An open tray for jars tops a classroom trolley. This part is its long wall, used once at the front and once at the back, and it ties the trolley's two ends together.

Datum: middle of the lower edge, x along the wall, z up.
- End panels: inner faces at x ±327, top edges at z = 130, with 8 mm dowel holes 12 mm deep at z 32 and 96, on the wall's centre plane.
- Two dividers, 18 mm thick, meet its inner face at x ±125, with dowel holes 21 mm deep at z 32 and 96. All dowels are 30 mm long.
- A flat floor lies under it.
- Load: 190 N of pull along the wall, when someone tugs at an end panel.
- Hands reach over it all day; it is wiped damp.
- 4,000 a year.

Two glued dowels at each end carry the pull. They sit 19 mm deep in this wall but only 11 mm in the end panel, so the glue there sees 190/(2 x π x 8 x 11) = 0.3 MPa, which is a light load.

An 8 mm hole in a board's edge wants a good wall round it. MDF of 18 mm leaves 5 mm on each side, and it also takes the holes for the dividers' dowels, 12 mm deep in the face, without their coming through. The edge holes are 21 mm deep, which leaves 2 mm for glue at the bottom.

The wall has a maple finish, but without a sealing coat MDF swells under a damp cloth, at its edges most of all. So before assembly it gets two coats of clear water-resistant lacquer all over, the rounded edges included, with a light sanding between them. The dowel holes are plugged meanwhile, to keep them clear for the glue.

The wall is 654 mm long and 128 mm high. It stops 2 mm below the top of the end panels, so a small error in height never leaves it standing proud. The two top edges, which hands rub against, are rounded to 1.5 mm; the lower ones stay square on the floor. One router program makes front and back, as the wall is the same from either end and only needs turning round.

The model, in CadQuery:

```python
"""Well wall."""

import cadquery as cq

WIDTH = 690
HEIGHT = 950
BOARD = 18
CASTOR_HEIGHT, BAY_HEIGHT, DIVIDER_X = 100, 684, 125
EDGE_R = 1.5  # on the edges that a hand meets
SETBACK = 2  # of the inner panels behind the edges of the sides
INNER = WIDTH - 2 * BOARD
DECK = CASTOR_HEIGHT + BOARD  # top of the base
CEILING = DECK + BAY_HEIGHT  # underside of the well floor
WELL_Z = CEILING + BOARD
WALL_HEIGHT = HEIGHT - SETBACK - WELL_Z
DOWEL_D, DOWEL_LENGTH, DOWEL_IN_FACE = 8, 30, 11
DOWEL_ZS = (32, 96)
FACE_BORE, EDGE_BORE = DOWEL_IN_FACE + 1, DOWEL_LENGTH - DOWEL_IN_FACE + 2
DRILL_POINT = 0.3  # length of a 118 degree point, in diameters
BOTH = (-1, 1)


def drill(s, z, d, depth):
    """Blind hole in an end edge, which ends in the drill's point."""
    end = INNER / 2
    bottom = end - depth
    return (
        cq.Workplane("XY", origin=(0, 0, z))
        .polyline([
            (s * end, 0),
            (s * end, d / 2),
            (s * bottom, d / 2),
            (s * (bottom - DRILL_POINT * d), 0),
        ])
        .close()
        .revolve(360, (0, 0, 0), (1, 0, 0))
    )


wall = (
    cq.Workplane("XY")
    .box(INNER, BOARD, WALL_HEIGHT, centered=(True, True, False))
    .edges("|X and >Z")
    .fillet(EDGE_R)
)

# Blind holes in the face
bores = (
    cq.Workplane("XZ", origin=(0, BOARD / 2, 0))
    .pushPoints([(s * DIVIDER_X, z) for s in BOTH for z in DOWEL_ZS])
    .circle(DOWEL_D / 2)
    .extrude(FACE_BORE)
)
wall = wall.cut(bores)

for s in BOTH:
    for z in DOWEL_ZS:
        wall = wall.cut(drill(s, z, DOWEL_D, EDGE_BORE))

# Finish: maple, then two coats of clear water-resistant lacquer all over, but none in the dowel holes
result = wall
```
